- Carries the operator's console out to the side of a moving carriage.
- Datum: on the carriage's flat top, midway across it and in line with the axis of the beam that it carries; x along the rails, y outwards. The carriage reaches from x = −470 to 700.
- Carriage: steel tube, 152.4 mm wide, top wall 9.5 mm. Threads for M8 at y = −45, x = −340, −250, −160 and 165.
- A beam's flange is bolted to the same top at x = ±120, y = ±75 and must stay free.
- The beam itself runs on outwards to y = 188, over x = ±60, with its underside 12.7 mm above the carriage's top. The shelf's foot, 2.3 mm thick, reaches in under it to y = 171.
- A cabinet stands on the same top from x = 217 on, y = −90 to 270.
- Console shelf: M5 screws at x = −350 and 90, y = 180 and 760; its edge reaches y = 769.
- Room: nothing beyond y = 778, to keep a safe gap to fixed columns.
- Load: 25 kg centred at y = 470, and a person leaning on the outer edge with 300 N.
- One per machine, 40 a year.

One laser-cut plate does this without welding: S235, 9.53 mm thick, bolted flat on the carriage. It weighs 35 kg, which a ribbed frame would undercut, but at this volume the saved labour is worth more.

A notch 250 mm wide passes round the beam's flange with 5 mm at the sides and 7 in front. Beyond it, plate and shelf foot are 11.8 mm high together and pass under the beam with 0.9 to spare, so the plate can't be made thicker than about 10 mm. It leaves two tongues, 340 and 80 mm wide, that reach back to the screws. They are the weakest section. Where the tube's flat top ends, at y = 62, the equipment gives 100 N m, the plate itself 104 and the leaning person 213. With W = 420 × 9.53² / 6 = 6,360 mm³ that makes 66 MPa as the mean of both tongues. The narrow one gets more when the person leans at its corner. Even if it carried all of his 213 N m, with 39 as its share by width of the rest, its 1,210 mm³ would see 208 MPa, still under the 235 at which S235 yields.

The plate narrows outwards from 670 to 505 mm and ends at y = 773, inside the limit. Corners are rounded to 12 mm, which also eases the stress in the notch. The shelf's holes are tapped M5, so no nuts are needed underneath.

The model, in CadQuery:

```python
"""Console bracket."""

import cadquery as cq

HEAVY = 9.53
CLEAR = {3: 3.4, 4: 4.5, 5: 5.5, 6: 6.6, 8: 9, 10: 11, 12: 13.5}
GAUGE = 3200
BRACKET_SCREWS = [(x, -45) for x in (-340, -250, -160, 165)]
SHELF_Y = (3395, 3945)
SHELF_FOOT = 24
SHELF_SCREWS = [(x, y) for x in (-350, 90) for y in (SHELF_Y[0] - 15, SHELF_Y[1] + 15)]


def make_console_bracket():
    """x and y from the brief's datum, z = 0 on the carriage's top. SHELF_Y and SHELF_SCREWS count y from the opposite rail, GAUGE away."""
    far = SHELF_Y[1] + SHELF_FOOT + 4 - GAUGE
    return (
        cq.Workplane("XY")
        .polyline([(-465, -60), (-125, -60), (-125, 82), (125, 82), (125, -60), (205, -60), (205, 82), (120, far), (-385, far), (-465, 82)])
        .close()
        .extrude(HEAVY)
        .edges("|Z")
        .fillet(12)
        .faces(">Z")
        .workplane(origin=(0, 0, HEAVY))
        .pushPoints(BRACKET_SCREWS)
        .hole(CLEAR[8])
        .faces(">Z")
        .workplane(origin=(0, 0, HEAVY))
        .pushPoints([(x, y - GAUGE) for x, y in SHELF_SCREWS])
        .hole(5)
    )


result = make_console_bracket()
```
